- Job: close the underside of a small folding quadcopter, carry its video electronics and give each rear arm its lower bearing.
- Datum: x from the centre plane, y toward the tail, z up from the ground.
- Chassis: flat underside at z 24.2, half width 17.7, y -47 to 42.4. Lips 1 mm deep hang at x ±15.4 to 16.4. Pilots for 1.7 mm screws face down at (±10.4, -40, 24.2) and (±18.2, 24.2, 19.5).
- Rear arms: pivots at (±22.5, 33.5). Each has a 6.5 mm bore open below, from z 14.7 up; its root's underside is at z 17. Arms swing 100° forward from 19° behind square, and need a stop when folded.
- Video board: 27 x 32 mm, centre (0, 24), underside z 16, 1.5 W, screws at (11, 37) and (-11, 11).
- Camera: 8 x 8 mm, 4 mm barrel, looking down at (0, -20).
- A landing presses 91 N sideways on a pivot.
- Stay above z 8. Dry use, dust.
- 200,000 a year.

The part combines a light cover with two loaded bearings, so I mould it in ABS with two wall thicknesses: 1.0 mm for the tub and 1.2 mm for the jaws round the arms.

Each jaw has a hollow pin, 6.2 mm outside and 4.0 inside, rising from z 14.2 to 17.6. It enters the arm's bore by 2.9 mm. With 91 N about 2 mm above its foot, the pin bends to some 9 MPa, which ABS carries. Hollowing it also avoids a thick lump that would sink. The mouth's front wall stops the folded arm; its back wall stays clear of the open one.

The tub is 17.5 mm in half width, so its inner face passes about 0.05 mm outside the chassis lips. Screw tubes rise to the two levels of the chassis pilots. Two posts hold the video board, with five 24 mm slots below it for air. A square pocket centres and clocks the camera over its hole.

Every opening can be formed from above or below, so the tool needs no slides. Inside the belly the screw tubes widen downward, to draw from the upper tool half. Where the two rear ones stand out below the jaws, from z 13 to 10.5, that taper alone would widen by 0.05 mm across and drag in the lower half. So each has a foot round it there that narrows downward by 0.6° a side, from 5.99 to 5.94 mm across; the tube within reaches 5.89. The foot stays outside the tub, so the tube's inner side keeps its own taper.

The model, in build123d:

```python
"""Belly."""

import math
from build123d import *

WALL = 1.2  # shells and frame
THIN = 1.0  # covers and ribs
DRAFT = 1.0
RIB_DRAFT = 0.6
SMALL = dict(d=1.4, head=2.7, high=1.15, pilot=1.1, clear=1.6, boss=3.1, well=3.2, length=4)
LARGE = dict(d=1.7, head=3.2, high=1.4, pilot=1.35, clear=1.9, boss=3.6, well=3.7, length=5)
BELLY_Z = 10
FLOOR_Z = 24.2  # seam between belly and chassis
DECK_Z = 47.2  # underside of the deck
FRONT_PIVOT, FRONT_MOTOR, FRONT_HEADING = (20.7, -34), (105, -67), -18.8
REAR_PIVOT, REAR_MOTOR, REAR_HEADING = (22.5, 33.5), (99.5, 67), 19.3
REAR_FOLD = 100
BODY_HALF, BODY_FRONT, BODY_BACK = 17.7, -47, 42.4
FRAME_SCREWS = [(10.4, -40), (18.2, 24.2)]
HEEL_STOP = dict(near=7.5, far=11.9, deep=5.3, low=19.5)  # the boss of a rear frame screw, along the open arm's crank
JAW = [(13, 13.6), (23.4, 24.2, 6), (29.6, 28.6, 3), (29.4, 37.6, 3), (18.2, 44.3, 2), (13, 43)]
JAW_Z, JAW_RIM = 13, 16.7
DOOR = dict(front=-34.3, back=4, top=19, deep=0.7)
BELLY_FOOT = dict(inner=15.3, outer=17.1, front=-43, back=-35, high=1)
BELLY_VENTS = dict(count=5, pitch=4, width=1.4, y=23, length=24)
ARM_W = 10.5
ARM_H = 11.5
ARM_GAP = 0.2
FRONT_TOP, REAR_TOP = DECK_Z - ARM_GAP, FLOOR_Z - ARM_GAP
SILL_Z = FRONT_TOP - ARM_H - 0.3  # under the front arms
ARM_EYE_D = 11
FRONT_ELBOW, REAR_ELBOW = 7.4, 12.2
FLARE = [(15, 0), (3.4, 5.6)]  # web behind the front arm's root; the first stands on the arm's back
REAR_ROOT_H = 7
FRONT_COVER_SCREWS, REAR_COVER_SCREWS = (18, 73), (22, 67)
COVER_SCREW_OFF = 0.65
HINGE_PIN = dict(d=6.2, hollow=4.0, front=SILL_Z + 2.6, rear=17.6)  # the lower bearing: a pin of the frame, and its top at the front and the rear
FRONT_LEG = dict(root=(3.5, 6.6, 10.6), tip=(2.6, 3.9, 6), core=33.8)  # centre, along, across
REAR_LEG = dict(root=(4.2, 5.6, 7), tip=(4.0, 4, 5.2), core=9)
CAMERA = dict(side=8, thick=2.6, barrel=4.0, pocket=1.6)
VIDEO_BOARD = dict(wide=27, long=32, y=24, z=16, thick=1.0, screws=[(11, 37), (-11, 11)])
FLOW_CAMERA_Y = -20


def tan(degrees):
    return math.tan(math.radians(degrees))


def full(half):
    """A half outline and its mirror image."""
    return [*half, *((-c[0], *c[1:]) for c in reversed(half))]


def rectangle(u0, u1, v0, v1, radius=0):
    return [(u0, v0, radius), (u1, v0, radius), (u1, v1, radius), (u0, v1, radius)]


def pairs(places):
    """Places on the left side and on the right."""
    return [(side * p[0], *p[1:]) for p in places for side in (1, -1)]


def both(*solids):
    return [*solids, *(s.mirror(Plane.YZ) for s in solids)]


def legs(corners, k):
    """A corner, and the unit steps to its two neighbours."""
    before, here, after = (Vector(*corners[i % len(corners)][:2]) for i in (k - 1, k, k + 1))
    return here, (before - here).normalized(), (after - here).normalized()


def inset(corners, depth):
    """The outline moved inward by depth; its radii follow."""
    sense = math.copysign(1, sum(a[0] * b[1] - b[0] * a[1] for a, b in zip(corners, corners[1:] + corners[:1])))
    moved = []
    for k, corner in enumerate(corners):
        here, back, on = legs(corners, k)
        n0, n1 = Vector(back.Y, -back.X) * sense, Vector(-on.Y, on.X) * sense
        place = here + (n0 + n1) * (depth / (1 + n0.dot(n1)))
        radius = corner[2] if len(corner) > 2 else 0
        convex = math.copysign(1, on.cross(back).Z * sense)
        moved.append((place.X, place.Y, max(radius - convex * depth, 0.3) if radius else 0))
    return moved


def outline(corners, plane=Plane.XY):
    """A closed line of straights and arcs."""
    ends, edges = [], []
    for k, corner in enumerate(corners):
        here, back, on = legs(corners, k)
        radius, half = corner[2] if len(corner) > 2 else 0, math.radians(back.get_angle(on)) / 2
        reach = radius / math.tan(half)
        ends.append((here + back * reach, here + (back + on).normalized() * (radius / math.sin(half) - radius) if radius else None, here + on * reach))
    for (start, middle, end), following in zip(ends, ends[1:] + ends[:1]):
        if middle is not None:
            edges.append(Edge.make_three_point_arc(start, middle, end))
        edges.append(Edge.make_line(end, following[0]))
    return plane * Wire(edges)


def prism(corners, start, end, draft=0, plane=Plane.XY):
    """The outline drawn from start to end along the plane's normal; it narrows by draft on the way."""
    first = outline(corners, plane.offset(start))
    if not draft:
        return Solid.extrude(Face(first), plane.z_dir * (end - start))
    return Solid.make_loft([first, outline(inset(corners, abs(end - start) * tan(draft)), plane.offset(end))], ruled=True)


def post(at, d, start, end, draft=0, plane=Plane.XY):
    """A round pin, d across at start; it narrows by draft on the way to end."""
    foot = Plane(plane.from_local_coords((*at, start)), x_dir=plane.x_dir, z_dir=plane.z_dir * math.copysign(1, end - start))
    length = abs(end - start)
    return Solid.make_cone(d / 2, d / 2 - length * tan(draft), length, foot) if draft else Solid.make_cylinder(d / 2, length, foot)


def pilot(at, screw, start, end, plane=Plane.XY):
    """A screw's pilot hole with its lead-in."""
    return post(at, screw["pilot"] + 0.05, start, end, RIB_DRAFT, plane) + post(at, screw["d"] + 0.2, start, start + math.copysign(0.35, end - start), 40, plane)


def arm_sizes(front):
    """A left arm in its own frame: the pivot is the origin, x runs along the beam, z = 0 is its top."""
    pivot, motor, heading = (FRONT_PIVOT, FRONT_MOTOR, FRONT_HEADING) if front else (REAR_PIVOT, REAR_MOTOR, REAR_HEADING)
    pod = (Vector(motor) - Vector(pivot)).rotate(Axis.Z, -heading)
    elbow = Vector(FRONT_ELBOW if front else REAR_ELBOW, pod.Y)
    return dict(pod=(pod.X, pod.Y), elbow=elbow, crank=math.degrees(math.atan2(elbow.Y, elbow.X)), root=ARM_H if front else REAR_ROOT_H,
                screws=[(x, pod.Y + math.copysign(COVER_SCREW_OFF, pod.Y)) for x in (FRONT_COVER_SCREWS if front else REAR_COVER_SCREWS)], leg=FRONT_LEG if front else REAR_LEG,
                floor=FRONT_TOP if front else REAR_TOP)


def arm_place(front, side=1, fold=0):
    pivot, heading, top = (FRONT_PIVOT, FRONT_HEADING + fold, FRONT_TOP) if front else (REAR_PIVOT, REAR_HEADING - fold, REAR_TOP)
    return Location((side * pivot[0], pivot[1], top), (0, 0, heading if side > 0 else 180 - heading))


def arm_plan(front, depth=0):
    a, half = arm_sizes(front), ARM_W / 2
    (x, y), way = a["pod"], a["elbow"].normalized()
    across, mitre, start = Vector(-way.Y, way.X) * half, half * tan(a["crank"] / 2), way * -depth
    right, left = start - across, start + across
    back = [(FLARE[0][0], y + half, 8), (*FLARE[1], 2.2), (-0.6 - depth, 3.6)] if front else [(a["elbow"].X - mitre, y + half, 8), (left.X, left.Y)]
    return inset([(right.X, right.Y), (a["elbow"].X + mitre, y - half, 4 if front else 2.5), (x - 3, y - half), (x - 3, y + half), *back], depth)


def hinge_pin(at, foot, top):
    """The lower bearing of an arm, with its lead-in."""
    pin = post(at, HINGE_PIN["d"], top, foot, -RIB_DRAFT)
    return pin.chamfer(0.3, None, pin.edges().sort_by(Axis.Z)[-1:])


BELLY_SEATS = [(*FRAME_SCREWS[0], FLOOR_Z), (*FRAME_SCREWS[1], HEEL_STOP["low"])]  # where the belly's wells meet the chassis


def belly_skin(share):
    """The belly, less a share of its walls: the tub's are thin, the jaws' are not."""
    depth, top = share * THIN, FLOOR_Z + share
    tub = prism(inset(full([(BODY_HALF - 0.2, BODY_FRONT, 2.5), (BODY_HALF - 0.2, BODY_BACK + 0.8, 3)]), depth), top, BELLY_Z + depth, 1.5)
    tub = tub.fillet(1.9 - depth, tub.faces().sort_by(Axis.Z)[0].edges())
    door = rectangle(BODY_HALF - 0.2 - (FLOOR_Z - DOOR["top"]) * tan(1.5) - DOOR["deep"], 25, DOOR["front"], DOOR["back"])
    tub = tub.cut(*both(prism(inset(door, -depth), DOOR["top"] + depth, BELLY_Z - 1, -1.5)))  # a sunk panel in each side
    return tub.fuse(*both(prism(inset(JAW, share * WALL), top, JAW_Z + share * WALL, 1.5)))


def belly_wells(depth, low):
    """Tubes for the four screws; the rear ones stand out as two small feet."""
    return [post(at, LARGE["well"] + 2 * depth, z - WALL + depth * WALL / THIN, low, -RIB_DRAFT) for *at, z in pairs(BELLY_SEATS)]


def arm_shadow(fold, low, high):
    """The room that the rear left arm's root takes at that angle of its swing."""
    lean = (ARM_H + 0.5 - REAR_ROOT_H) * tan(DRAFT)
    root = prism(arm_plan(False, lean - 0.02), low, high, -RIB_DRAFT) & prism(rectangle(-10, 22, -20, 20), low, high, -RIB_DRAFT)
    return Pos(0, 0, -REAR_TOP) * arm_place(False, fold=fold) * root


def jaw_mouth():
    """The opening in a jaw that a rear arm swings in. Its front wall stops the folded arm; its back wall stays clear of the open one."""
    x, y = REAR_PIVOT
    return [arm_shadow(fold, JAW_RIM, FLOOR_Z + 1) for fold in (-5, REAR_FOLD)] + [post(REAR_PIVOT, ARM_EYE_D + 0.6, JAW_RIM, FLOOR_Z + 1, -DRAFT), prism(rectangle(x + 2, x + 12, y - 6, y + 6), JAW_RIM, FLOOR_Z + 1, -DRAFT)]


def camera_pocket(plane, floor):
    """Walls that centre and clock a camera module, with their lead-in; the plane is the outer face of the floor."""
    half, top = CAMERA["side"] / 2 + 0.1, floor + CAMERA["pocket"]
    inside = rectangle(-half, half, -half, half)
    return prism(inset(inside, -WALL), THIN / 2, top, plane=plane).cut(prism(inside, floor, top, plane=plane), prism(inside, top - 0.3, top, -45, plane))


v, vents, foot = VIDEO_BOARD, BELLY_VENTS, BELLY_FOOT
floor, jaw_floor = BELLY_Z + THIN, JAW_Z + WALL
with BuildPart() as belly:
    add(belly_skin(0))
    add(both(prism(rectangle(foot["inner"], foot["outer"], foot["front"], foot["back"], 0.6), BELLY_Z + 2, BELLY_Z - foot["high"], 1.5)))
    add([post(at, LARGE["well"] + 2 * THIN + 0.3, JAW_Z + THIN / 2, BELLY_Z + 0.5, RIB_DRAFT) for at in pairs(FRAME_SCREWS[1:])])  # feet round the rear wells: they narrow downward, for the lower tool half
    add(belly_skin(1), mode=Mode.SUBTRACT)
    add(belly_wells(THIN, BELLY_Z + 0.5))
    add([*belly_wells(0, 0), *(post(at, LARGE["clear"], z - 2, z + 1) for *at, z in pairs(BELLY_SEATS))], mode=Mode.SUBTRACT)
    add(both(*jaw_mouth()), mode=Mode.SUBTRACT)
    add(both(hinge_pin(REAR_PIVOT, jaw_floor, HINGE_PIN["rear"])))
    add(both(post(REAR_PIVOT, HINGE_PIN["hollow"], HINGE_PIN["rear"], jaw_floor, RIB_DRAFT)), mode=Mode.SUBTRACT)
    add([post(at, SMALL["boss"], v["z"], floor - 0.5, -DRAFT) for at in v["screws"]])
    add([pilot(at, SMALL, v["z"], floor) for at in v["screws"]], mode=Mode.SUBTRACT)
    add(camera_pocket(Plane((0, FLOW_CAMERA_Y, BELLY_Z)), THIN))
    with BuildSketch(Plane.XY.offset(BELLY_Z)):
        with Locations((0, FLOW_CAMERA_Y)):
            Circle(CAMERA["barrel"] / 2 + 0.3)
        with Locations((0, vents["y"])):
            with GridLocations(vents["pitch"], 0, vents["count"], 1):
                SlotOverall(vents["length"], vents["width"], rotation=90)
    extrude(amount=THIN, mode=Mode.SUBTRACT)

result = belly.part
```
